Case for a robot's base and shoulder joints: two per arm, 2000 a year. Heights z run from the output face along the axis; angles from the side port.

Inside, in order:
- gear bearing, 142 mm across, against z 54, twelve M5 on radius 66
- bearing plate, 120 x 4 mm
- stator, 85 mm across, glued, z 64.5 to 98.5
- shaft bearing, 50 x 6 mm, from z 105, with a 1 mm shim
- at z 114: six M3 cover posts, radius 65, at 30° and every 60°; four M3 board posts, radius 55, at 46°, 168°, 240°, 314°; a brake pin, 8 mm body, radius 50, at 120°, with its M3 stop screw beside it at radius 43.3
- brake star, 97 mm across, turning from z 118; the wires must stay off it
- motor leads, out of the stator's rear end at -10°

The next link bolts to the port: axis at z 90, face 86 mm out, spigot 111.9 mm, ten M6 on radius 64, one of them 5° out of step, and an M5 alignment screw from the top, 4.5 mm behind the face. A turning flange 150.6 mm across ends at z 3; leave a spanner room above it. A sleeve, 143.4 mm across and 11 mm long, closes that room, and slides up into the case to let the spanner in. Brake stops bring 444 N m. The board needs access from the side.

At 2000 a year a metal mould pays, and sand cores can form the closed room around the motor. So it is gravity die cast in A356, heat-treated, then machined.

The barrel is 151 mm across with a 4.5 mm wall, or 3.5 mm round the sleeve, below z 26. A brake stop's moment leaves by the port, whose mouth opens the barrel, so it bends the port's neck. That gives only 444 000/(π x 73² x 4.5) = 6 MPa. A 10 mm bulkhead takes the gear's screws, and a cup behind it holds the stator. The seats on the joint's axis step down from the output end, so one set-up bores them in line.

Spokes carry the posts at z 114. The cores part under them, with 1.5° of draft.

The rim slopes 19°. It reaches z 166 beside the port, whose top is at 165.5, and falls to z 114 opposite, level with the posts' feet. That opens the board to the side. The barrel starts at z 11.5, which leaves an 8.5 mm gap above the flange for the spanner.

CAD program (CadQuery, mm):

```python
"""Large housing."""

import math
import cadquery as cq

BOND = 0.06
LEAD_IN = 0.4
EDGE_BREAK = 0.4  # on cut edges that a hand meets
PITCH = {3: 0.5, 4: 0.7, 5: 0.8, 6: 1, 8: 1.25, 10: 1.5, 20: 1.5}
RING_M, RING_N, RING_R, RING_BORE, RING_THICK = 6, 10, 64, 112, 11
RING_LIP, ALIGN, ALIGN_SEAT, SETBACK = 3, 5, 72, 4.5
ODD_BOLT = 5  # one bolt stands so many degrees out of step, so a link goes on one way only
ALIGN_NOTCH = 10
RIM_SLOPE = 19
SLIDE_LAP = 2.5
SPOKE_WIDTH, SPOT_FACE = 9, 1.2
CORE_DRAFT, THINNEST_SAND = 1.5, 4
LEAD_ANGLE, LEAD_SLOT, LEAD_SLOT_SINK = -10, 10, 2  # the motor's leads go ahead of the stator, through the cup's floor and out under the fence
FENCE_GAP, FENCE_WALL, FENCE_RISE = 1.8, 3, 9  # keeps the wires off the brake star
POST_PILOT = 3.5
POST_SUNK = 2
WINDING_ROOM = 1.5
SHIM_GAP = 1
STAR_SHORT = 1.5
PIN_BODY = (8, 3.5)
PIN_TAIL = (5, 10.5)
PIN_STROKE = 3
PIN_BOSS = 15
PIN_BOSS_WIDTH = 13.5
PIN_STOP = 6.7
PIN_STOP_THREAD = 4.8
SPRING_FITTED = 3.5
SPRING_SEAT = PIN_STROKE + PIN_BODY[1] + SPRING_FITTED

# A joint lies along z, from its output face at 0 to its cap; the port looks along +x.
R, RIM, H, PORT, PORT_R, NECK_R, FLARE = 75.5, 140, 90, 86, 75.5, 74, 6
POST_R, POST_ANGLES = 65, (30, 90, 150, 210, 270, 330)
SEAM = 11.5  # wide enough for a standard spanner
WALL, SKIRT_R, BULKHEAD, PLATE, PLATE_R = 4.5, 72, 10, 4, 60
MOUNT_R, MOUNT_ANGLES, FENCE_ARC = 55, (46, 168, 314, 240), 60
RACE_Z, RACE_R, SEAT = 28, 71, 54
FIX_R, FIX_N, SCREW = 66, 12, 5
STATOR_R, GAP_R, STACK, END_TURN, STATOR_RIM = 42.5, 31.5, 34, 5, 2.2
BEARING = (40, 50, 6)
BRAKE_R, BRAKE_ANGLE = 50, 120

WINDING_Z = SEAT + PLATE + WINDING_ROOM
STACK_Z = WINDING_Z + END_TURN
STACK_TOP = STACK_Z + STACK
CUP_TOP = STACK_TOP + END_TURN + WINDING_ROOM
DECK = CUP_TOP + BEARING[2] + SHIM_GAP + 2
SPOKE = DECK - CUP_TOP


def polar(r, angle):
    return r * math.cos(math.radians(angle)), r * math.sin(math.radians(angle))


def circle_points(r, n):
    """n places on a circle, which straddle the x axis."""
    return [polar(r, (k + 0.5) * 360 / n) for k in range(n)]


def ring_points():
    return [polar(RING_R, (k + 0.5) * 360 / RING_N + ODD_BOLT * (k == 0)) for k in range(RING_N)]


def chamfered(profile):
    """Corners (r, z) of a profile, in which (r, z, c) is a corner with a chamfer c."""
    out = []
    for before, corner, after in zip(profile[-1:] + profile[:-1], profile, profile[1:] + profile[:1]):
        here = cq.Vector(*corner[:2])
        if len(corner) > 2:
            out += [here + (cq.Vector(*p[:2]) - here).normalized() * corner[2] for p in (before, after)]
        else:
            out.append(here)
    return [(p.x, p.y) for p in out]


def revolved(profile, angle=360, plane="XZ"):
    return cq.Workplane(plane).polyline(chamfered(profile)).close().revolve(angle, (0, 0, 0), (0, 1, 0))


def tap_drill(m):
    return round(m - PITCH[m] + 0.01, 1)


def drill_depth(m, thread):
    return thread + 2 * PITCH[m]


def drill(body, plane, points, d, depth):
    """Holes that go down from a plane."""
    return body.cut(cq.Workplane(plane).pushPoints(points).circle(d / 2).extrude(-depth))


def tap(body, plane, points, m, thread):
    body = drill(body, plane, points, tap_drill(m), drill_depth(m, thread))
    return drill(body, plane, points, m, thread)


def through(m, thick):
    """The tap runs two pitches past a wall."""
    return thick + 2 * PITCH[m]


def facing_up(z):
    return cq.Plane((0, 0, z), (1, 0, 0), (0, 0, 1))


def facing_down(z):
    return cq.Plane((0, 0, z), (1, 0, 0), (0, 0, -1))


def port_plane(depth=0):
    return cq.Plane((PORT - depth, 0, H), (0, 0, 1), (1, 0, 0))


def rim_plane(z):
    c, s = polar(1, RIM_SLOPE)
    return cq.Plane((0, 0, z), (c, 0, s), (-s, 0, c))


def beyond(plane):
    """All that lies above a plane."""
    return cq.Workplane(plane).rect(600, 600).extrude(300)


def cut_bolt_ring(body):
    """The tapped side of a seam, with the alignment screw's thread and notch."""
    seat = cq.Plane((PORT - SETBACK, 0, H + ALIGN_SEAT), (1, 0, 0), (0, 0, 1))
    body = tap(body, port_plane(), ring_points(), RING_M, through(RING_M, RING_THICK))
    # through the ring, even while its bore has casting stock
    body = drill(body, seat, [(0, 0)], ALIGN, through(ALIGN, ALIGN_SEAT - RING_BORE / 2 + 1.5))
    notch = (cq.Workplane(seat).pushPoints([(SETBACK / 2, 0)])
             .slot2D(SETBACK + 2 * ALIGN, 2 * ALIGN).extrude(ALIGN_NOTCH))
    return body.cut(notch)


def saddle(r, h, port, port_r, neck_r, flare):
    """The side port: a round mouth that flows into a barrel of radius r, widest where the crease fades out."""
    def outline(u, flat=False):
        points = []
        for k in range(48):
            c, s = polar(1, 7.5 * k - 90)
            across = neck_r + (port_r - neck_r) * (1 - u) ** 2
            root = math.sqrt((r - 0.3) ** 2 - (neck_r * c) ** 2)
            points.append(cq.Vector(0 if flat else root + (port - root) * (1 - u) ** 2, across * c,
                                    h + s * (across + (flare + 0.3 * r * c * c) * u * u)))
        return cq.Wire.assembleEdges([cq.Edge.makeSpline(points, periodic=True, parameters=list(range(49)))])

    rows, back = [outline(u) for u in (0, 0.2, 0.4, 0.6, 0.8, 1)], outline(1, flat=True)
    faces = [cq.Face.makeFromWires(rows[0]), *cq.Solid.makeLoft(rows).Faces(),
             *cq.Solid.makeLoft([rows[-1], back], True).Faces(), cq.Face.makeFromWires(back)]
    return cq.Solid.makeSolid(cq.Shell.makeShell(faces)).fix()


def tee(z0, z1, inset=0):
    """Barrel and port as one body; with an inset, the room inside."""
    mouth = saddle(R - inset, H, PORT + 2, PORT_R - inset, NECK_R - inset, max(0, FLARE - inset))
    return (
        cq.Workplane("XY", origin=(0, 0, z0))
        .circle(R - inset)
        .extrude(z1 - z0)
        .rotate((0, 0, 0), (0, 0, 1), 170 if inset else 180)
        .union(cq.Workplane(obj=mouth))
        .cut(beyond(port_plane(RING_THICK if inset else 0)))
    )


def lead_slot():
    """Through the motor cup's floor over the rear end turn, and on outward under the fence."""
    inner, outer, floor = GAP_R + 0.5, BRAKE_R + FENCE_WALL + 3, CUP_TOP - LEAD_SLOT_SINK
    return (
        cq.Workplane("XY", origin=((inner + outer) / 2, 0, floor))
        .placeSketch(cq.Sketch().rect(outer - inner, LEAD_SLOT).vertices().fillet(1.5))
        .extrude(DECK - floor, taper=CORE_DRAFT)
        .rotate((0, 0, 0), (0, 0, 1), LEAD_ANGLE)
    )


def spokes():
    """Middle lines of the spokes: from the hub to the cap's posts, and from the cup's edge to the board's. Each runs on into the shell, where that is near."""
    for start, r, angles in ((BEARING[1] / 2, POST_R, POST_ANGLES), (STATOR_R + WALL, MOUNT_R, MOUNT_ANGLES)):
        for angle in angles:
            x, y = polar(1, angle)
            tied = R - WALL - r < 8 and (x < 0 or abs(y) > 0.8)
            yield start + 2 * tied, r + 8 * tied, angle


def drafted_bar(start, end, angle, width, height):
    """A radial bar with round ends, which stands on the cup's top or hangs from there."""
    return (
        cq.Workplane("XY", origin=(0, 0, CUP_TOP))
        .pushPoints([polar((start + end) / 2, angle)])
        .slot2D(end - start + width, width, angle)
        .extrude(height, taper=CORE_DRAFT)
    )


def housing_web():
    """What stands inside a joint's shell: gear barrel, bulkhead, motor cup, the brake pin's boss and the fence beside the star.
    The cap's posts and the board's have spokes of their own. Two sand cores meet under the spokes, and the draft runs from there."""
    cup, lid, boss, top, shelf = STATOR_R + WALL, CUP_TOP + WALL, BEARING[1] / 2 + WALL, DECK + SPOT_FACE, SEAT + BULKHEAD
    fence, crest, lean = BRAKE_R - STAR_SHORT + FENCE_GAP, DECK + FENCE_RISE, math.tan(math.radians(CORE_DRAFT))
    behind_ring = PORT - RING_THICK - THINNEST_SAND
    web = revolved([(0, -20), (R - 0.5, -20), (R - 0.5, shelf), (cup + (lid - shelf) * lean, shelf, 2),
                    (cup, lid, 1), (boss + (top - lid) * lean, lid, 1), (boss, top), (0, top)])
    # a pad joins the barrel to the port's bolt ring
    pad = (cq.Workplane("XY").center(PORT / 2, 0)
           .rect(PORT, 2 * math.sqrt(R ** 2 - behind_ring ** 2)).extrude(shelf, taper=CORE_DRAFT))
    web = web.union(pad)
    for start, end, angle in spokes():
        web = web.union(drafted_bar(start, end, angle, SPOKE_WIDTH, top - CUP_TOP))
    for end in (top, top - PIN_BOSS):
        web = web.union(drafted_bar(0, BRAKE_R, BRAKE_ANGLE, PIN_BOSS_WIDTH, end - CUP_TOP))
    guard = revolved([(cup - 2, CUP_TOP), (fence + FENCE_WALL + (crest - CUP_TOP) * lean, CUP_TOP),
                      (fence + FENCE_WALL, crest, 1), (fence, crest),
                      (fence - (crest - lid) * lean, lid), (cup - 2, lid)], FENCE_ARC)
    return web.union(guard.rotate((0, 0, 0), (0, 0, 1), -FENCE_ARC / 2)).cut(lead_slot())


SEATS = (0, 1, 2, 3, 5)  # the steps below that take a part, and so have a lead-in

# Radius and end of each step that is machined from the output side.
BORES = [(SKIRT_R, max(RACE_Z - 2, 2 * SEAM + SLIDE_LAP - RING_LIP + 0.5)), (RACE_R, SEAT), (PLATE_R, SEAT + PLATE),
         (STATOR_R + BOND / 2, STACK_TOP), (STATOR_R - STATOR_RIM + 1, CUP_TOP),
         (BEARING[1] / 2, DECK - 2), (BEARING[1] / 2 - 2, DECK + 2)]

posts = [polar(POST_R, angle) for angle in POST_ANGLES]
mounts = [polar(MOUNT_R, angle) for angle in MOUNT_ANGLES]
# The brake pin and its stop screw.
pin, stop = [polar(r, BRAKE_ANGLE) for r in (BRAKE_R, BRAKE_R - PIN_STOP)]

skin = tee(SEAM - 5, RIM + R)
room = tee(-10, RIM + R, inset=WALL).cut(housing_web())

bore, z = [(0, SEAM - 1), (BORES[0][0] + 1 + LEAD_IN, SEAM - 1)], SEAM
for k, (r, end) in enumerate(BORES):
    bore += [(r, z + LEAD_IN) if k == 0 else (r, z, LEAD_IN) if k in SEATS else (r, z), (r, end)]
    z = end
bore.append((0, z))

mouth = RING_BORE / 2
port_bore = revolved([(0, 1), (mouth + 1 + LEAD_IN, 1), (mouth, -LEAD_IN), (mouth, -RING_THICK - 0.3), (0, -RING_THICK - 0.3)],
                     plane=cq.Plane((PORT, 0, H), (0, 0, 1), (0, 1, 0)))
edge_break = revolved([(R - EDGE_BREAK - 1, SEAM - 1), (R + 1, SEAM - 1), (R + 1, SEAM + EDGE_BREAK + 1)])

housing = (
    skin
    .cut(beyond(rim_plane(RIM)))
    .cut(beyond(facing_down(SEAM)))
    .cut(room)
    .cut(revolved(bore))
    .cut(port_bore)
    .cut(edge_break)
)

# spot faces; those of the brake pin and its stop screw overlap
for points in (posts + mounts + [pin], [stop]):
    housing = drill(housing, facing_up(DECK + FENCE_RISE), points, SPOKE_WIDTH + 1, FENCE_RISE)

deck = facing_up(DECK)
housing = tap(housing, deck, posts, 3, through(3, SPOKE))
housing = tap(housing, facing_down(SEAT), circle_points(FIX_R, FIX_N), SCREW, through(SCREW, BULKHEAD))
housing = drill(housing, deck, [pin], PIN_BODY[0], SPRING_SEAT - 1.5)
housing = drill(housing, deck, [pin], PIN_BODY[0] - 0.2, SPRING_SEAT)
housing = drill(housing, deck, [pin], PIN_TAIL[0], PIN_BOSS + 1)
housing = tap(housing, deck, [stop], 3, PIN_STOP_THREAD)
housing = tap(housing, deck, mounts, 3, through(3, SPOKE))
housing = drill(housing, deck, mounts, POST_PILOT, POST_SUNK)
housing = cut_bolt_ring(housing)

result = housing
```
